Four small drives per robot move the feet through push rods, and each needs a crank: 160 a year.

Datum is the centre of the drive's output face. The face has a boss 30 mm across and 2 mm high, six M4 threads on a 43 mm circle and a 4 mm dowel on that circle, on the side away from the rod. The rod ends in a ball joint whose centre must lie 40 mm from the axis and 24 mm in front of the face. Its ball has a 6 mm bore and is 18 mm wide; an M6 screw will pass through it. The rod is 10 mm thick and leans as the foot moves.

The drive peaks at 48 N m. With the crank at a slant the rod then carries 1.54 kN, pushing and pulling by turns.

A flat lever with a raised end suits this. The ball is 18 mm wide, so its seat must stand 24 − 9 = 15 mm in front of the drive. The lever itself needs only 9 mm, and the 6 mm difference keeps the leaning rod off it.

The rod's force acts 15 mm above the lever's face. It bends the post with 1,540 × 15 = 23,100 N mm. At 13 mm across, with an M6 thread through it, the post would have a section modulus of 206 mm³, which makes 112 MPa. That is under a quarter of the yield of 7075-T6, but the load reverses and the post's root is sharp, which about doubles the stress there, to 224 MPa. The alloy bears some 160 MPa for a long life, so that post would be too weak. The post is therefore 16 mm across, flush with the lever's tip. Its section modulus is 394 mm³ and the stress 59 MPa, or 117 MPa at the sharp root. The mill may leave a radius of up to 1 mm there, which only helps. Fatigue is still to be tested. The thread runs the full 15 mm.

Round the drive the lever is 54 mm across, and it tapers to 16 at the tip. A 30 mm bore centres it, and the dowel fixes its angle, which the foot's position depends on. The M4 heads are sunk 5 mm, below the surface. It is milled from both faces, then tumbled to take off the sharp edges.

The model, in CadQuery:

```python
"""Ankle crank. The drive's output face lies on z = 0, and its front is toward -z."""

import math
import cadquery as cq

LEAD = 0.5  # lead-in chamfers
HEAD = 7  # ISO 4762, class 12.9, set in threadlocker
CLEARANCE = 4.5

# The ankle drive's output
pilot = 53
out_bolt = 4
out_circle = 43
out_count = 6
boss = 30
grip = 4

ANKLE_CRANK = 40
ANKLE_CRANK_THICK = 9
CRANK_POST = 15

# The lever's straight sides are tangent to both of its round ends
r_hub = pilot / 2 + 0.5
r_tip = 8
c = (r_hub - r_tip) / ANKLE_CRANK
s = math.sqrt(1 - c**2)

crank = (
    cq.Workplane("XY")
    .moveTo(r_hub * c, -r_hub * s)
    .lineTo(ANKLE_CRANK + r_tip * c, -r_tip * s)
    .threePointArc((ANKLE_CRANK + r_tip, 0), (ANKLE_CRANK + r_tip * c, r_tip * s))
    .lineTo(r_hub * c, r_hub * s)
    .threePointArc((-r_hub, 0), (r_hub * c, -r_hub * s))
    .close()
    .extrude(-ANKLE_CRANK_THICK)
)
post = cq.Workplane("XY").center(ANKLE_CRANK, 0).circle(r_tip).extrude(-CRANK_POST)
crank = crank.union(post)  # flush with the lever's tip

# Where the crank sits on the drive's output flange. A module's dowel lets it fit one way only.
crank = (
    crank.copyWorkplane(cq.Workplane("XY"))
    .cskHole(boss, boss + 2 * LEAD, 90)
    .copyWorkplane(cq.Workplane("XY"))
    .pushPoints([(-out_circle / 2, 0)])
    .cskHole(out_bolt, out_bolt + 2 * LEAD, 90)
    .copyWorkplane(cq.Workplane("XY").workplane(offset=ANKLE_CRANK_THICK, invert=True))
    .polarArray(out_circle / 2, 180 / out_count, 360, out_count)
    .cboreHole(CLEARANCE, HEAD + 0.6, ANKLE_CRANK_THICK - grip)
    .copyWorkplane(cq.Workplane("XY"))
    .pushPoints([(ANKLE_CRANK, 0)])
    .hole(6)  # M6
)

result = crank
```
